- Job: closes the scanner pocket in a pallet truck's left fork tip and holds the scanner, which hangs from it.
- Datum: the scanner's centre; x toward the tip, y toward the truck's outside, heights from the floor.
- Scanner: 0.4 kg, four M5 threads on a 64 mm square. Its mounting face must lie at height 82 for it to see through its slot.
- The fork's top is at height 86. Pallets slide over it, so nothing may stand higher.
- Pocket: x -52 to 57, y -71 to 70, narrower toward the tip. Solid steel surrounds it, to x 71 and y -85 to 87.
- Behind the pocket a roller recess starts at x -65, in the middle of the fork; at the inner corner the steel goes on past it.
- A full load presses with 0.037 N/mm².
- Wet, dirty docks; 150 a year.

Between the scanner's face and the fork's top there are exactly 4 mm, so this is a flat 4 mm plate, sunk flush into the tip. I laser-cut it from S355. Across the pocket's 109 mm the pallet bends it with about 0.037 x 109²/(2 x 4²) = 14 MPa, so it hardly moves the scanner.

Seven countersunk M5 screws hold everything: four take the scanner and three go into the tip. Their heads are 3.1 mm deep, so they stay below the surface. With the three out, cover and scanner lift off together.

The outline follows the tip's taper. Its rear edge lies at x -60. The seat in the tip is 0.5 mm larger all round, which keeps 4.5 mm of steel to the roller recess. That leaves no room for a screw behind the scanner, so an ear at the inner corner reaches back to x -86 and carries one at x -75. The other two sit near the nose and at the outer rear corner.

The model, in FreeCAD:

```python
"""Left tip cover, drawn where it lies in the truck: the scanner's centre is at x 1638, y -193, the truck's outside is toward -y, and z is the height from the floor."""

import math
import FreeCAD as App
import Part
from FreeCAD import Vector

Z = Vector(0, 0, 1)
SIDES = (1, -1)
CLEARANCE = {3: 3.4, 4: 4.5, 5: 5.5, 6: 6.6, 8: 9, 10: 11, 12: 13.5}
FORK_Z = 86
TIP_COVER, TIP_COVER_T = [(1552, 116, 5), (1606, 116, 20), (1700, 143, 18), (1700, 242, 18), (1600, 270, 20), (1578, 270, 5), (1578, 150, 8), (1552, 140, 5)], 4
TIP_COVER_SCREWS, TIP_SCANNER_AT, TIP_SCANNER_BOLTS = [(1563, 127), (1689, 167), (1588, 257)], (1638, 193), 64


def grid(length, width):
    return [(u * length / 2, v * width / 2) for u in SIDES for v in SIDES]


def outline(corners, z):
    """A face at height z through corners (x, y, radius)."""
    points = [Vector(x, y, z) for x, y, r in corners]
    arcs = []
    for k, p in enumerate(points):
        r = corners[k][2]
        back = (points[k - 1] - p).normalize()
        on = (points[(k + 1) % len(points)] - p).normalize()
        half = back.getAngle(on) / 2
        middle = (back + on).normalize()
        arcs.append((p + back * (r / math.tan(half)), p + middle * (r / math.sin(half) - r), p + on * (r / math.tan(half))))
    edges = []
    for k, arc in enumerate(arcs):
        edges.append(Part.Arc(*arc).toShape())
        edges.append(Part.makeLine(arc[2], arcs[(k + 1) % len(arcs)][0]))
    return Part.Face(Part.Wire(edges))


def countersunk(body, places, size, depth):
    """Holes down from the places, with seats for ISO 10642 heads."""
    tools = []
    for place in places:
        tools.append(Part.makeCylinder(CLEARANCE[size] / 2, depth, place - Z * depth))
        tools.append(Part.makeCone(size / 2, 1.12 * size, 0.62 * size, place - Z * (0.62 * size)))
    return body.cut(tools)


TIP_COVER_HOLES = [Vector(x, y, FORK_Z) for x, y in TIP_COVER_SCREWS]
TIP_SCANNER_HOLES = [Vector(*TIP_SCANNER_AT, FORK_Z) + Vector(u, v, 0) for u, v in grid(TIP_SCANNER_BOLTS, TIP_SCANNER_BOLTS)]


def make_right_tip_cover():
    cover = outline(TIP_COVER, FORK_Z).extrude(Z * -TIP_COVER_T)
    return countersunk(cover, TIP_COVER_HOLES + TIP_SCANNER_HOLES, 5, TIP_COVER_T)


result = make_right_tip_cover().mirror(Vector(0, 0, 0), Vector(0, 1, 0))
Part.show(result)
```
